A pan-tilt head turns on its pedestal at up to about 320°/s, and this part carries the head there and centres the servo below; we need 300 a year, for dry indoor use without oil. On the pan axis, with heights from the pedestal's top face, the pedestal is a 2 mm sheet with a 23.0 mm hole, the servo's 15.0 mm nose rises from −2.6 to −1.1 mm with a 0.3 mm chamfer, a 20 mm disc turns between −0.6 and +2.4 mm, and the head's flat aluminium underside runs at +2.4 mm, give or take the build of each head. The head weighs 6.4 N with its payload and tips in use with 0.3 N·m, a stalled servo pushes its nose sideways with 110 N, and fixed screw heads begin 19.5 mm from the axis.

Acetal slides dry on aluminium, and at this number it is simply turned from rod.

A flange 35 mm across stays inside the screw heads and gives the tipping load a long lever: 0.3 / 0.0172 = 17 N at the edge of the running face. Below it, a cup of 23.08 mm is pressed into the pedestal's hole. Cup and nose bore are cut in one chucking, so that the servo sits true to the hole.

The cup's floor is 1.5 mm thick with a 15.1 mm bore. After the chamfers it holds 0.7 mm of the nose, and 110 / (15 × 0.7) = 10 MPa is easy for acetal. But the press closes this bore by about 0.08 mm, and from a plain 15.0 mm the nose would have to be forced into 14.92 mm. So the bore is cut 0.1 mm over the nose, which leaves the nose about 0.02 mm of play. The floor ends 0.3 mm under the turning disc, which has 0.11 mm all round once the press has closed the 20.3 mm bore to 20.22 mm. The running face is cut last. It is nominally 2.4 mm up, and is faced to suit each head.

CAD program (build123d, mm):

```python
"""Thrust ring."""

from build123d import *

REAR_H, MIDDLE_H, DECK_H, COVER_H = 4.4, 17.8, 2.4, 15.4
DECK_Z = REAR_H + MIDDLE_H
COVER_Z = DECK_Z + DECK_H
CASE_H = COVER_Z + COVER_H
PAD_H = 0.6
NOSE_D = 15.0
HORN_FACE_Z = 45.0
DISC_CHAMFER = 0.3
SHEET = 2.0
BASE_H = 10.0
PED_H = 43.3
THRUST_D = 35.0
THRUST_BORE, CUP_HOLE_D, CUP_PRESS, CUP_DEPTH, CUP_FLOOR = 20.3, 23.0, 0.08, 2.4, 1.5
NOSE_BORE = NOSE_D + 0.1  # as cut; the press into the pedestal closes it by about 0.08
PED_TOP_Z = BASE_H + PED_H
PAN_SERVO_Z = PED_TOP_Z - SHEET - PAD_H - CASE_H
CRADLE_Z = PAN_SERVO_Z + HORN_FACE_Z
THRUST_T = CRADLE_Z - PED_TOP_Z


def rounded_polygon(corners):
    """A face through (x, y) or (x, y, corner radius)."""
    with BuildSketch(mode=Mode.PRIVATE) as sketch:
        with BuildLine():
            Polyline([c[:2] for c in corners], close=True)
        make_face()
        for x, y, radius in (c for c in corners if len(c) == 3):
            fillet(sketch.vertices().sort_by_distance((x, y, 0))[0], radius)
    face = sketch.sketch.face()
    return face if face.normal_at().Z > 0 else -face


def turned(profile, mode=Mode.ADD):
    """Revolves (radius, z) corners about z."""
    revolve(Plane.XZ * rounded_polygon(profile), Axis.Z, mode=mode)


def thrust_cup():
    """(radius, z) of the thrust ring's outside, from the end of its cup to the edge of its flange."""
    cup, rim, c = (CUP_HOLE_D + CUP_PRESS) / 2, THRUST_D / 2, DISC_CHAMFER
    return [(cup - c, -CUP_DEPTH), (cup, c - CUP_DEPTH), (cup, 0), (rim - c, 0), (rim, c)]


def thrust_hollow():
    """(radius, z) of its inside, from the running face down to the bore for the servo's nose."""
    bore, c = THRUST_BORE / 2, DISC_CHAMFER
    return [(bore + c, THRUST_T), (bore, THRUST_T - c), (bore, CUP_FLOOR - CUP_DEPTH), (NOSE_BORE / 2, CUP_FLOOR - CUP_DEPTH)]


rim, nose, c = THRUST_D / 2, NOSE_BORE / 2, DISC_CHAMFER
with BuildPart() as ring:
    turned([*thrust_cup(), (rim, THRUST_T - c), (rim - c, THRUST_T), *thrust_hollow(), (nose, c - CUP_DEPTH), (nose + c, -CUP_DEPTH)])

result = ring.part
```
